While a motor moves the fingers, the patient's wrist has to stay against a flat vertical steel plate. We need a restraint for it that a helper can open and close with one hand.

It is fixed to the plate's front face at one point, by a 3.2 mm blind rivet with a 12 mm washer, level with the middle of the wrist. Wrists measure up to 210 mm round. The hand may pull away from the plate with 15 N. The skin is often thin and swollen, so nothing hard may touch it except the rivet's low head and its washer. Indoors, wiped with a damp cloth; 60 units a year, one on each.

One helper's hand has to close it, and wrists differ, so a strip of hook and loop tape that fastens on itself suits better than a buckle. It is 25 mm wide and 1 mm thick, which bends easily round a small wrist. Its loop side must face the skin and its hooks outward, or they would scratch; the outer end's loops then close on the inner end's hooks.

The strip lies flat against the plate, where a 3.3 mm hole takes the rivet, and runs round both sides of the wrist. At its largest it encloses about 64 x 82 mm, or some 235 mm round; pulled further, it closes on less.

The ends overlap by about 22 mm there, and by more on a thinner wrist. A 15 N pull puts 7.5 N on the lap, or 7.5 / (22 x 25) = 0.014 MPa. The last 10 mm stands off as a pull tab. A laser would seal the edges against fraying, but melt them to a hard rim on the skin, which the brief rules out. So the tape is bought woven to its 25 mm width, with soft edges, and is cut to length with shears and punched for the rivet, all cold. The coating that bonds its hook and loop sides together keeps the cut ends from fraying, and the washer covers the hole's edge.

CAD program (build123d, mm):

```python
"""Wrist strap, closed at its largest. The origin is on the plate's front face, in the middle of the rivet's hole; x points into the plate, y up and z along the forearm toward the hand."""

import math
from build123d import *

TAPE_T = 1
LAYER_GAP = 0.05  # between two turns of one strap
RIVET_HOLE = 3.3
WEBBING_W = 25  # as woven, with soft edges; ends and hole are cut cold, since a melted rim would be hard on the skin
WRIST_R = 32.5
WRIST_FLAT = 18
WRIST_END, WRIST_TAIL = 150, 10  # where the outer end lifts off, as a pull tab
ON_BASE = (Align.CENTER, Align.CENTER, Align.MIN)


def polar(radius, angle, centre=(0, 0)):
    return centre[0] + radius * math.cos(math.radians(angle)), centre[1] + radius * math.sin(math.radians(angle))


def headings(posts):
    """The direction of each straight of a band laid round posts (x, y, radius); a positive radius turns it left."""
    return [math.degrees(math.atan2(b[1] - a[1], b[0] - a[0]) - math.asin((b[2] - a[2]) / math.dist(a[:2], b[:2]))) for a, b in zip(posts, posts[1:])]


def ribbon(posts, thickness, plane=Plane.XY):
    """The section of a strip whose middle runs round the posts; the first and last, of radius 0, are its ends."""
    ways = headings(posts)
    with BuildSketch(plane) as section:
        with BuildLine():
            ends = []
            for side in (-thickness / 2, thickness / 2):
                runs = [[polar(p[2] + side, way - 90, p) for p in pair] for way, pair in zip(ways, zip(posts, posts[1:]))]
                for run in runs:
                    Line(*run)
                for way, run, following in zip(ways, runs, runs[1:]):
                    TangentArc(run[1], following[0], tangent=polar(1, way))
                ends.append((runs[0][0], runs[-1][1]))
            for across in zip(*ends):
                Line(*across)
        make_face()
    return section.sketch


x, half, lap = -TAPE_T / 2 - WRIST_R, WRIST_FLAT / 2, WRIST_R + TAPE_T + LAYER_GAP
end = polar(WRIST_TAIL, WRIST_END - 90, polar(lap, WRIST_END, (x, half)))
posts = [(x - WRIST_R, half - 5, 0), (x, half, -WRIST_R), (x + (WRIST_R - lap) / 2, -half, -(WRIST_R + lap) / 2), (x, half, -lap), (*end, 0)]
with BuildPart() as strap:
    extrude(ribbon(posts, TAPE_T), amount=WEBBING_W / 2, both=True)
    with Locations(Rot(0, -90, 0)):
        Cylinder(RIVET_HOLE / 2, TAPE_T, align=ON_BASE, mode=Mode.SUBTRACT)

result = strap.part
```
